In a palletizing robot this part carries push and pull from a crank at the shoulder to the tail of the upper arm. Its two pivots are 945 mm apart and parallel. At each, it turns in a fork 64 mm wide inside, on two tapered roller bearings of 68 mm outside diameter and 19 width, with a 68 × 7 mm lip seal outside each bearing. It holds up to 10 kN at rest and may then stretch by no more than 0.03 mm, because the tool moves about six times as far. When all brakes close it sees an estimated 29 kN. At either end of its swing a flat buffer comes to 50 mm from the line through the pivots, and one pivot's end must land on it. The hall is dusty; 1,000 a year.

Stretch decides the section, not strength. The middle is 64 × 50 mm with rounded corners, about 2,800 mm². In ductile iron 10 kN stretches it by 10,000 × 945 / (2,800 × 170,000) = 0.02 mm, and 29 kN gives only 10 MPa.

The eyes are 100 mm across, which puts their rims on the buffers at 50 mm and leaves 16 mm of iron round each bearing. They are 58 mm wide, so 3 mm is free on each side in the fork. Each eye is bored 27 mm deep from both faces, for a bearing and its seal, and a 4 mm shoulder between the bores locates both cups. The bores are 0.04 mm under the cups, for a press fit.

Sand casting gives eyes and shank in one piece. The shank widens to 84 mm toward the eyes, and everything has draft from one flat parting through its middle. Only eye faces and bores are machined.

CAD program (CadQuery, mm):

```python
"""Parallel rod."""

import math
import cadquery as cq

LOWER_L = 945
DRAFT, STOCK, LEAD_IN = 1.5, 4, 1
ROD_ROWS = [(20, -42, 42, -25, 25, 4), (110, -33, 33, -25, 25, 3.5), (470, -32, 32, -25, 25, 3), (835, -33, 33, -25, 25, 3.5), (925, -42, 42, -25, 25, 4)]
ROD_EYE_D = 100
ROD_HALF = 29
B32008_D = 68
LAND = 2
PRESS = 0.04


def drum(d, half, edge):
    """A round cast boss with draft from the parting at z = 0."""
    end = d / 2 - half * math.tan(math.radians(DRAFT))
    return (
        cq.Workplane("XZ")
        .polyline([(0, -half), (end, -half), (d / 2, 0), (end, half), (0, half)])
        .close()
        .revolve(360, (0, 0), (0, 1))
        .faces("|Z")
        .edges()
        .fillet(edge)
    )


def section(x, y0, y1, z0, z1, n, slope):
    """The outline across x. n: 2 is an ellipse, 6 nearly square. Both halves lean in from the parting at z = 0."""
    y, half, edges = (y0 + y1) / 2, (y1 - y0) / 2, []
    for high in (z1, z0):
        lean = min(slope * abs(high), 0.6 * half)
        turns = [k * math.pi / 400 for k in range(401)]
        rise = [abs(math.sin(t)) ** (2 / n) if 0 < k < 400 else 0 for k, t in enumerate(turns)]
        fine = [(y + (half - lean * r) * math.copysign(abs(math.cos(t)) ** (2 / n), math.cos(t)), high * r) for t, r in zip(turns, rise)]
        run = [0]
        for a, b in zip(fine, fine[1:]):
            run.append(run[-1] + math.dist(a, b))
        points, i = [cq.Vector(x, *fine[0])], 0
        for k in range(1, 16):
            s = run[-1] * k / 16
            while run[i + 1] <= s:
                i += 1
            t = (s - run[i]) / (run[i + 1] - run[i])
            points.append(cq.Vector(x, *[a + (b - a) * t for a, b in zip(fine[i], fine[i + 1])]))
        points.append(cq.Vector(x, *fine[-1]))
        ways = [cq.Vector(0, -lean, way * high).normalized() * (run[-1] / 16) for way in (1, -1)]
        edges.append(cq.Edge.makeSpline(points, tangents=ways, parameters=list(range(17)), scale=False))
    return cq.Wire.assembleEdges(edges)


def even(rows, count):
    """Rows at even steps, on curves that pass through the given ones and never overshoot them."""
    steps = [math.hypot(b[0] - a[0], 2 * max(abs(v - u) for u, v in zip(a[1:5], b[1:5]))) for a, b in zip(rows, rows[1:])]
    rates = [[(v - u) / h for u, v in zip(a, b)] for a, b, h in zip(rows, rows[1:], steps)]
    slopes = [rates[0], *([2 * p * q / (p + q) if p * q > 0 else 0 for p, q in zip(a, b)] for a, b in zip(rates, rates[1:])), rates[-1]]
    out = []
    for i in range(count):
        s, k = i * sum(steps) / (count - 1), 0
        while k < len(steps) - 1 and s > steps[k]:
            s, k = s - steps[k], k + 1
        t, h = s / steps[k], steps[k]
        out.append([(1 + 2 * t) * (1 - t) ** 2 * a + t * (1 - t) ** 2 * h * p + t * t * (3 - 2 * t) * b + t * t * (t - 1) * h * q
                    for a, b, p, q in zip(rows[k], rows[k + 1], slopes[k], slopes[k + 1])])
    return out


def body(rows, count=24):
    """A smooth solid along x through rows, parted at z = 0."""
    rows = even(rows, count)
    near = [(rows[max(k - 1, 0)], rows[min(k + 1, count - 1)]) for k in range(count)]
    steep = [min(math.hypot(1, max(abs(b[1] - a[1]), abs(b[2] - a[2])) / (b[0] - a[0])), 4) for a, b in near]
    return cq.Workplane(obj=cq.Solid.makeLoft([section(*r, math.tan(math.radians(DRAFT)) * s) for r, s in zip(rows, steep)]))


def eye_cuts(half, outside, bearing_d):
    """An eye, faced and bored from both sides for the cups of two bearings."""
    seat, shoulder = (bearing_d - PRESS) / 2, shoulder_bore(bearing_d) / 2
    face, top = outside / 2 + 1, half + STOCK + 1
    return (
        cq.Workplane("XZ")
        .polyline([
            (0, 0), (shoulder, 0), (shoulder, LAND), (seat, LAND), (seat, half - LEAD_IN),
            (seat + LEAD_IN, half), (face, half), (face, top), (0, top),
        ])
        .close()
        .revolve(360, (0, 0), (0, 1))
        .mirror("XY", union=True)
    )


def shoulder_bore(bearing_d):
    return bearing_d - 7


eye = drum(ROD_EYE_D, ROD_HALF + STOCK, 7)
cuts = eye_cuts(ROD_HALF, ROD_EYE_D, B32008_D)

casting = body(ROD_ROWS).union(eye).union(eye.translate((LOWER_L, 0, 0)))
casting = casting.cut(cuts).cut(cuts.translate((LOWER_L, 0, 0)))

result = casting
```
